A sideboard's left wall joins a top and a bottom, both 25 mm thick and 480 deep, whose outer faces are 745 apart; the corners should show no end grain. Plywood splines 6 thick and 70 long key each corner 356.5 from mid-height, at 125 in front of mid-depth and 20 and 165 behind it, reaching to 6 mm from the wall's outer face. A 6 mm back panel closes the rear. Four drawer slides fix to the inner face at 86.5 and 259.5 above and below mid-height, each by 3.5 mm screws that enter 14.8 mm, 174 and 46 in front of mid-depth and 82 behind. A loaded open drawer presses about 160 N down at its slide's front end and 80 N up 100 mm behind; a child hanging on it makes that 720 and 510 N. Rooms range from 30 to 60% humidity. We need 500 a year.

Mitred corners hide the end grain, so this is a 25 mm panel of edge-glued oak, sawn at 45° top and bottom with the grain upright. It then swells in depth together with the top and bottom.

The spline slots are 6.2 mm wide and cut square to the face. With the panel lying on its outer face, a router reaches them from above through the mitre. They stop 6 mm short of the outer face, so nothing breaks through.

The slide screws get 2.5 mm pilots, 16.5 deep, which leave 8.5 mm of wood. The twelve holes are drilled in the same setting as the slots, which keeps the slides in line. Whether the screws hold with a child on the drawer is to be tested. A rebate 6 × 15 mm takes the back behind a 10 mm lip, and the front edge is bevelled on the inside.

The part in OpenSCAD (millimetres):

```openscad
// Left side.

$fn = 96;

DEPTH = 480;
HEIGHT = 930;
CLEARANCE = 185;
PANEL = 25;
BOARD = 20;
CORNER_R = 3;
BEVEL = 14;
BEVEL_ANGLE = 30;
SETBACK = 9;
FIT = 0.2;  // play of a glued joint
PLY = 6;  // back in its rebate
BACK_LAP = 15;
SPLINE_L = 70;
SPLINE_YS = [-125, 20, 165];
SPLINE_Z = 16;
CASE_H = HEIGHT - CLEARANCE;
INNER_H = CASE_H - 2 * PANEL;
FACE = SETBACK - DEPTH / 2;
REAR = DEPTH / 2 - PLY;
SIDE_SLOT_X = CASE_H / 2 - SPLINE_Z;
SPLINE_SLOTS = [for (s = [-1, 1], y = SPLINE_YS) [s * SIDE_SLOT_X, y]];
PILOT_D = 2.5;
PILOT = 16.5;
FRONT_H = 170;
DRAWERS = 4;
SLIDE_SETBACK = 2;
SLIDE_HOLES = [35, 163, 291];  // from its front end, in the 32 mm system
DRAWER_PITCH = FRONT_H + (INNER_H - DRAWERS * FRONT_H) / (DRAWERS + 1);
DRAWER_ZS = [for (k = [0 : DRAWERS - 1]) ((DRAWERS - 1) / 2 - k) * DRAWER_PITCH];
SLIDE_Y = FACE + BOARD + SLIDE_SETBACK;
RUNNER_PILOTS = [for (z = DRAWER_ZS, x = SLIDE_HOLES) [z, SLIDE_Y + x]];
eps = 0.01;

// Panel section with its two outer corners rounded.
module blank(width) {
    hull() {
        for (s = [-1, 1])
            translate([s * (width / 2 - CORNER_R), CORNER_R])
                circle(r = CORNER_R);
        translate([-width / 2, CORNER_R])
            square([width, PANEL - CORNER_R]);
    }
}

module mitred(length) {
    intersection() {
        blank(length);
        polygon([
            [-length / 2, 0],
            [length / 2, 0],
            [length / 2 - PANEL, PANEL],
            [PANEL - length / 2, PANEL]
        ]);
    }
}

module bevel() {
    translate([-DEPTH / 2, PANEL])
        polygon([
            [-eps, eps],
            [-eps, -BEVEL - eps / tan(BEVEL_ANGLE)],
            [(BEVEL + eps) * tan(BEVEL_ANGLE), eps]
        ]);
}

module rebate() {
    translate([REAR, PANEL - BACK_LAP])
        square([PLY + eps, BACK_LAP + eps]);
}

// Mitred at both ends, bevelled in front, rebated behind; the outer face is z = 0.
module case_panel(length) {
    intersection() {
        rotate([90, 0, 0])
            linear_extrude(height = DEPTH + 2 * eps, center = true)
                mitred(length);
        rotate([90, 0, 90])
            linear_extrude(height = length + 2 * eps, center = true)
                difference() {
                    blank(DEPTH);
                    bevel();
                    rebate();
                }
    }
}

module spline_slots() {
    for (p = SPLINE_SLOTS)
        translate([p[0], p[1], PLY])
            linear_extrude(height = PANEL)
                hull()
                    for (s = [-1, 1])
                        translate([0, s * SPLINE_L / 2])
                            circle(d = PLY + FIT);
}

module pilots() {
    for (p = RUNNER_PILOTS)
        translate([p[0], p[1], PANEL - PILOT])
            cylinder(h = PILOT + eps, d = PILOT_D);
}

difference() {
    case_panel(CASE_H);
    spline_slots();
    pilots();
}
```
